Ten of these a year are needed to hold a small gear drive inside the wrist of a prosthetic arm. The drive is a cylinder of 34.96 mm with a 36 mm nose, whose shoulder must set its depth. A flat wall of the wrist housing lies 27 mm from the drive's axis and parallel to it; the opposite wall is 28.5 mm away. Four M2.5 screws come through the flat wall, 4 and 17 mm behind the shoulder, in rows 14.7 mm to the elbow side of the axis and 21.3 mm to the hand side. The drive's crank works a link that runs parallel to the wall, about 15 mm beyond the axis as seen from the wall and 12.6 mm in front of the shoulder, with up to 540 N either way.

The link pulls 15 + 27 = 42 mm from the wall, so the screws must bear 540 × 0.042 = 23 N m of tilt. With the rows 36 mm apart, the far row works about 40 mm from the foot's edge, and each of its two screws takes some 0.3 kN. In tension that is light for M2.5. Sideways it is not: the link pulls 12.6 + 10.5 = 23.1 mm in front of the screws' middle, which adds 540 × 0.0231 = 12.5 N m of twist along the wall. With the 540 N itself, the worst screw must grip 0.24 kN. Its hole has play, so only friction holds. The tilt takes 0.3 kN off a preload of 2 kN, and at a friction of 0.15 the other 1.7 kN grip with 0.255 kN, only about 5% more than needed. The screws must therefore be of class 10.9 and tightened to no less than those 2 kN.

I mill the saddle from 7075 plate, as a ring and foot in one. The ring is 20 mm long with a wall of 1.7 mm, bored to 35 mm and bonded round the drive; clamping would squeeze the bearing seats inside. The drive's torque of 540 × 0.015, about 8 N m, loads the bond with 457 N on about 2,200 mm², or 0.2 MPa. The ring's front face meets the drive's shoulder.

On the elbow side the foot is a solid block that runs into the ring. On the hand side it thins to a 4.5 mm tab, which saves weight and still holds the thread. A radius of 3.2 mm joins the two.

CAD program (FreeCAD, mm):

```python
"""Deviator saddle."""

import math
import FreeCAD as App
import Part
from FreeCAD import Vector

PITCH = {1.6: 0.35, 2: 0.4, 2.5: 0.45, 3: 0.5, 4: 0.7}  # ISO 261, coarse
WRIST_OD = 35
WRIST_Z_RING = 0.5 + 3 + 5  # mouth, nut and main bearing
DEVIATOR_Z, DEVIATOR_FACE, SADDLE_X, SADDLE_W = -50.3, -19, 27, 20
SADDLE_SCREWS = [(y, z) for y in (-6.5, 6.5) for z in (-65, -29)]
SLEEVE_D = 38.4


def drill(shape, at, out, dia, depth):
    return shape.cut(Part.makeCylinder(dia / 2, depth, at, out * -1))


def tap(shape, at, out, size, depth):
    """A blind thread, with its core hole two pitches deeper."""
    shape = drill(shape, at, out, size, depth)
    return drill(shape, at, out, size - PITCH[size], depth + 2 * PITCH[size])


def make_deviator_saddle():
    """Bonded round the drive against its shoulder, screwed to the housing's wall.
    x points to that wall, z to the hand and -y to the crank; the drive's axis lies at x = 0, z = -50.3, and its shoulder at y = -10.5."""
    low, high = SADDLE_SCREWS[0][1] - 3.5, SADDLE_SCREWS[1][1] + 3
    y = DEVIATOR_FACE + WRIST_Z_RING + SADDLE_W
    r, fillet = SLEEVE_D / 2, 3.2
    flange_x, web_z = SADDLE_X - 4.5, -41

    # fillet between sleeve and web
    fillet_z = web_z + fillet
    fillet_x = math.sqrt((r + fillet) ** 2 - (fillet_z - DEVIATOR_Z) ** 2)
    centre = Vector(fillet_x, y, fillet_z)
    axis = Vector(0, y, DEVIATOR_Z)
    to_axis = (axis - centre).normalize()
    on_sleeve = centre + to_axis * fillet
    on_web = Vector(fillet_x, y, web_z)
    middle = centre + (to_axis + Vector(0, 0, -1)).normalize() * fillet

    # fillet between web and flange
    corner_x = flange_x - fillet
    web_end = Vector(corner_x, y, web_z)
    flange_start = Vector(flange_x, y, fillet_z)
    s = fillet * math.sqrt(0.5)
    corner_middle = Vector(corner_x + s, y, fillet_z - s)

    foot = Vector(math.sqrt(r ** 2 - (low - DEVIATOR_Z) ** 2), y, low)
    bottom = Vector(SADDLE_X, y, low)
    top = Vector(SADDLE_X, y, high)
    flange_top = Vector(flange_x, y, high)
    profile = Part.Wire([
        Part.LineSegment(foot, bottom).toShape(),
        Part.LineSegment(bottom, top).toShape(),
        Part.LineSegment(top, flange_top).toShape(),
        Part.LineSegment(flange_top, flange_start).toShape(),
        Part.Arc(flange_start, corner_middle, web_end).toShape(),
        Part.LineSegment(web_end, on_web).toShape(),
        Part.Arc(on_web, middle, on_sleeve).toShape(),
        Part.Arc(on_sleeve, Vector(-r, y, DEVIATOR_Z), foot).toShape(),
    ])
    saddle = Part.Face(profile).extrude(Vector(0, -SADDLE_W, 0))
    saddle = saddle.cut(Part.makeCylinder(WRIST_OD / 2, SADDLE_W + 2, axis + Vector(0, 1, 0), Vector(0, -1, 0)))
    for screw_y, screw_z in SADDLE_SCREWS:
        saddle = tap(saddle, Vector(SADDLE_X, screw_y, screw_z), Vector(1, 0, 0), 2.5, 5.2)
    return saddle


result = make_deviator_saddle()
Part.show(result)
```
